On one side of a robot's wrist the tilting body turns in a cylindrical roller bearing, 80 × 125 × 22 mm, which is greased. Its outer ring lies flush with the face of a round boss 156 mm across, which has six M5 threads, 11 deep, on a 140 mm circle. This part keeps the ring from wandering out and the grease from being thrown out. A trunnion flange 97 mm across turns in the middle, from the boss's face to 6 mm above it, through ±130° at up to 120 °/s. The bearing floats along its axis, so only roller friction pushes on the ring, by 300 N at most. The place is dry, under a sealed cover. Each robot has one, which makes 400 a year.

With only 300 N to hold, 50 N a screw, a flat ring of 3 mm S235 is ample. I laser-cut it and have it zinc-plated, since it lies out of sight and a paint film could flake into the bearing.

The bore is 99 mm, which leaves a gap of 1 mm round the turning flange. That is narrow enough to keep the grease in, yet nothing rubs. The retainer laps over the bearing by 13 mm all round, and because the bearing's outer ring is flush with the boss, one flat face bears on both.

The outside is 154 mm, 1 mm inside the boss's edge. The six 5.5 mm holes then keep over 4 mm of metal to the outside and nearly 5 to the bearing's seat. At 3 mm thick it stays below the trunnion flange's top, and M5 × 12 screws reach 9 mm into the threads without touching the bottom.

The model, in build123d:

```python
"""Retainer."""

import math
from typing import NamedTuple
from build123d import *

LEAD_IN = 1
SLOT_TRAVEL = 1  # a dowel's slot is so much longer than wide
PITCH = {3: 0.5, 4: 0.7, 5: 0.8, 6: 1, 8: 1.25, 10: 1.5, 12: 1.75, 16: 2, 20: 2.5, 24: 3}
CLEAR = {3: 3.4, 4: 4.5, 5: 5.5, 6: 6.6, 8: 9, 10: 11, 12: 13.5, 16: 17.5, 20: 22, 24: 26}
HEAD = {3: 5.5, 4: 7, 5: 8.5, 6: 10, 8: 13, 10: 16, 12: 18, 16: 24, 20: 30}  # ISO 4762


def polar(r, angle, centre=(0, 0)):
    return centre[0] + r * math.cos(math.radians(angle)), centre[1] + r * math.sin(math.radians(angle))


def spots(place, points):
    return [place * Pos(u, v) for u, v in points]


def ring(place, circle, count, start=None):
    """Places on a bolt circle, half a step off the centre lines unless a start is given."""
    return spots(place, [polar(circle / 2, (180 / count if start is None else start) + 360 * k / count) for k in range(count)])


class Holes(NamedTuple):
    """Like holes. Each place is a mouth, with its z out of the metal."""

    places: list
    d: float
    depth: float
    kind: str = "drill"  # drill, tap, fit (reamed or bored, with a lead-in), slot (a fit across the x of its place only) or mill (flat floor)
    seat: tuple = ()  # counterbore: diameter, depth
    fine: float = 0  # pitch, if not coarse
    passage: float = 0  # how far a port's tap drill runs on

    @property
    def pitch(self):
        return self.fine or PITCH[self.d]

    @property
    def core(self):
        return round(self.d - self.pitch + 0.01, 1)

    @property
    def drilled(self):
        return max(self.depth + 3 * self.pitch, self.passage)


def cleared(places, m, depth, sunk=0):
    return Holes(places, CLEAR[m], depth, "drill", (HEAD[m] + 2, sunk) if sunk else ())


def outline(points):
    """A closed outline; a third number rounds that corner."""
    path = []
    for before, here, after in zip(points[-1:] + points[:-1], points, points[1:] + points[:1]):
        corner = Vector(here[:2])
        back, ahead = (Vector(before[:2]) - corner).normalized(), (Vector(after[:2]) - corner).normalized()
        half = math.acos(max(-1, back.dot(ahead))) / 2
        if len(here) > 2 and here[2]:
            run, middle = here[2] / math.tan(half), (back + ahead).normalized() * (here[2] / math.sin(half) - here[2])
            path.append((corner + back * run, corner + middle, corner + ahead * run))
        else:
            path.append((corner,))
    edges = []
    for this, following in zip(path, path[1:] + path[:1]):
        if len(this) == 3:
            edges.append(Edge.make_three_point_arc(*this))
        edges.append(Edge.make_line(this[-1], following[0]))
    return upward(edges)


def upward(edges):
    face = Face(Wire(edges))
    return face if face.normal_at().Z > 0 else -face


def pear(big, small, apart):
    """Two circles and their tangents; the small one lies toward -x."""
    angle = 90 + math.degrees(math.asin((big - small) / apart))
    a, b, c, d = polar(big, -angle), polar(big, angle), polar(small, angle, (-apart, 0)), polar(small, -angle, (-apart, 0))
    return upward([Edge.make_three_point_arc(a, (big, 0), b), Edge.make_line(b, c), Edge.make_three_point_arc(c, (-apart - small, 0), d), Edge.make_line(d, a)])


def slot(length, width):
    return Pos((length - width) / 2, 0) * pear(width / 2, width / 2, length - width)


def chamfered(profile):
    """A lathe profile of (radius, z); a third number chamfers that corner."""
    points = []
    for before, here, after in zip(profile[-1:] + profile[:-1], profile, profile[1:] + profile[:1]):
        corner = Vector(here[:2])
        ends = [corner + (Vector(other[:2]) - corner).normalized() * here[2] for other in (before, after)] if len(here) > 2 else [corner]
        points += [(p.X, p.Y) for p in ends]
    return points


def spun(profile, rounded=False):
    return Solid.revolve(Plane.XZ * outline(profile if rounded else chamfered(profile)), 360, Axis.Z)


def turn(profile, place=Location(), rounded=False, mode=Mode.ADD):
    """Revolves a profile about the z of that place."""
    add(place * spun(profile, rounded), mode=mode)


def sleeve(bore, outside, z0, z1, edge=0):
    edge = (edge,) if edge else ()
    return [(bore / 2, z0, *edge * bool(bore)), (outside / 2, z0, *edge), (outside / 2, z1, *edge), (bore / 2, z1, *edge * bool(bore))]


def hole_profile(holes):
    r, point = holes.d / 2, math.tan(math.radians(31))
    if holes.kind == "tap":
        core = holes.core / 2
        return [(0, 0), (r, 0), (r, -holes.depth), (core, -holes.depth), (core, -holes.drilled), (0, -holes.drilled - core * point)]
    if holes.kind == "fit":
        edge = LEAD_IN if holes.d > 25 else LEAD_IN / 2
        return [(0, 0), (r + edge, 0), (r, -edge), (r, -holes.depth), (0, -holes.depth)]
    mouth = [(holes.seat[0] / 2, 0), (holes.seat[0] / 2, -holes.seat[1]), (r, -holes.seat[1])] if holes.seat else [(r, 0)]
    return [(0, 0), *mouth, (r, -holes.depth), (0, -holes.depth - r * point * (holes.kind == "drill"))]


def slot_room(holes):
    mouth = Solid.extrude_taper(Pos(0, 0, -LEAD_IN / 2) * slot(holes.d + SLOT_TRAVEL, holes.d), (0, 0, LEAD_IN / 2), -45)
    return mouth + Solid.extrude(slot(holes.d + SLOT_TRAVEL, holes.d), (0, 0, -holes.depth))


def drill(*patterns):
    for holes in patterns:
        with Locations(*holes.places):
            add(slot_room(holes) if holes.kind == "slot" else spun(hole_profile(holes)), mode=Mode.SUBTRACT)


RETAINER = (99, 154, 3)  # clamps the outer ring and keeps its grease in: bore, outside, thickness
RETAINER_SCREWS = (140, 6, 5)

with BuildPart() as retainer:
    turn(sleeve(*RETAINER[:2], 0, RETAINER[2]))
    drill(cleared(ring(Pos(0, 0, RETAINER[2]), *RETAINER_SCREWS[:2]), 5, RETAINER[2]))

result = retainer.part
```
